- Closes the open back of a camera housing on a boat's mast, and comes off for service.
- Housing's rear: 150 × 156 mm outside, corners of 22 mm radius, 5 mm wall.
- Measured from the middle of that opening, four M4 threaded inserts lie at 63 mm to each side and 66 mm up and down. Each sits in a pad that stands 2 mm proud of the wall.
- A 3 mm closed-cell foam gasket lies on the wall round the pads. Squeezed to 2 mm, it pushes back with about 0.035 MPa.
- Spray, jets of water (IP65), salt and sun.
- Quantity: 12 a year.

With only four screws, the question is whether the cover stays flat enough between them to keep the foam closed. The longest gap is 132 mm. Foam on a 5 mm wall pushes with 0.035 × 5 = 0.175 N/mm. Taken as a simple beam 20 mm wide, 3.04 mm aluminium bows 0.2 mm there, so 0.8 mm of the 1 mm squeeze remains.

The screws are the weak spot. The foam passes outside the pads, so all four holes open inside the seal, and a jet can drive water under a plain screw's head and across the dry face of its pad. With plain screws, the cover misses IP65. So each screw has an M4 bonded sealing washer of stainless steel under its head, whose rubber seals against head and cover; the holes stay at 4.5 mm. The washer is about 1 mm thick, which leaves 10 - 3 - 1 = 6 mm of an M4 × 10 screw in the insert.

The cover is a flat blank with the housing's own outline and four 4.5 mm holes. It seats on the pads, which set the squeeze however hard the screws are turned, so it needs no rim or step. 5052-H32 sheet, anodised, suits salt air. A flat blank needs no tooling and no bending.

The model, in FreeCAD:

```python
"""Camera back."""

import FreeCAD as App
import Part
from FreeCAD import Vector

SHEET = 3.04
SIDES = (-1, 1)
CLEAR = {3: 3.4, 4: 4.5, 5: 5.5, 6: 6.6, 8: 9}  # clearance holes


def corners(x, y):
    return [(i * x, j * y) for i in SIDES for j in SIDES]


CASE_W = 150
CASE_H = 156
CASE_R = 22
CASE_SCREWS = corners(63, 66)  # inside the seal, so each screw has a bonded sealing washer

back = Part.makeBox(CASE_W, CASE_H, SHEET, Vector(-CASE_W / 2, -CASE_H / 2, 0))
upright = [e for e in back.Edges if abs(e.BoundBox.ZLength - SHEET) < 0.01]
back = back.makeFillet(CASE_R, upright)
holes = [Part.makeCylinder(CLEAR[4] / 2, SHEET + 2, Vector(x, y, -1)) for x, y in CASE_SCREWS]
back = back.cut(holes)

result = back
Part.show(result)
```
